- Job: hold a folding arm open or shut, and let it go when pushed by hand.
- Datum: the hinge's axis, z = 0 on the face toward the arm.
- It slides on a 5 mm shaft, in a pocket 12.7 mm across, squared to 9.8 mm, that must keep it from turning.
- Opposite it turns a hardened plate with radial notches, in pairs half a turn apart. They are 2 mm wide and 0.45 mm deep, with 35° flanks, and lie 0.3 mm past each stop.
- Disc springs, 10 mm outside and 5.2 mm inside, press on its back: 150 N seated, 210 N on the crest.
- The arm loads the hinge with 0.46 N m.
- Greased, and worked several times a day.
- One per product, 60,000 a year.

The flanks slide under 150 to 210 N, so they must be hard, and they are too small to mill cheaply. Metal injection moulding gives them their shape, and stainless 420 hardens afterwards.

Two wedges, half a turn apart, load the shaft evenly. Each is 0.45 mm high with 35° flanks, like the notches, and lies between 3.1 and 4.7 mm from the axis. With greased steel it holds 150 N × 3.9 mm × tan 41° = 0.51 N m. Before the hinge's own friction, that is only a tenth above the load, and needs a test. Since the notches lie past the stops, the wedge rests on one flank and keeps pushing the arm home.

The body is 2 mm thick, 12.4 mm across and squared to 9.6 mm, so four flats take the torque while it slides. The bore is 5.1 mm.

CAD program (build123d, mm):

```python
"""Detent cam."""

import math
from build123d import *

ADD, CUT, KEEP = Mode.ADD, Mode.SUBTRACT, Mode.INTERSECT
SHAFT_D = 5
DETENT_D, DETENT_FLATS, DETENT_T = 12.4, 9.6, 2
WEDGE_H = 0.45
WEDGE_FLANK = 35
HERE = Location()
SIDE = Plane.YZ.location  # sketches in y and z, raised toward +x


def disc(d, x=0, y=0):
    with BuildSketch() as s:
        with Locations((x, y)):
            Circle(d / 2)
    return s.sketch


def squared(d, across):
    with BuildSketch() as s:
        Circle(d / 2)
        Rectangle(across, across, mode=KEEP)
    return s.sketch


def outline(points):
    area = sum(a[0] * b[1] - a[1] * b[0] for a, b in zip(points, [*points[1:], points[0]]))
    with BuildSketch() as s:
        Polygon(*(points if area > 0 else points[::-1]), align=None)
    return s.sketch


def raised(sketch, z0, z1, draft=0, mode=ADD, at=HERE):
    """The sketch at z0, extruded to z1; with draft it narrows on the way."""
    for face in sketch.faces():
        solid = Solid.extrude(face, (0, 0, z1 - z0))
        if draft:
            walls = [f for f in solid.faces() if abs(f.normal_at().Z) < 0.5]
            solid = solid.draft(walls, Plane.XY, math.copysign(draft, z1 - z0))
        add(at * Pos(0, 0, z0) * solid, mode=mode)


def detent_wedges(angle, aside, mode):
    crest = 1 - WEDGE_H / math.tan(math.radians(WEDGE_FLANK))
    for turn in (0, 180):
        raised(outline([(-1, 0), (1, 0), (crest, WEDGE_H), (-crest, WEDGE_H)]), 1, 6, mode=mode, at=Rot(0, 0, angle + turn) * Pos(0, aside) * SIDE)


with BuildPart() as cam:
    detent_wedges(0, 0, ADD)
    raised(disc(6.2), 0, 1, mode=CUT)
    raised(disc(DETENT_FLATS - 0.2), 0, 1, mode=KEEP)
    raised(squared(DETENT_D, DETENT_FLATS), 0, -DETENT_T)
    raised(disc(SHAFT_D + 0.1), -3, 1, mode=CUT)

result = cam.part
```
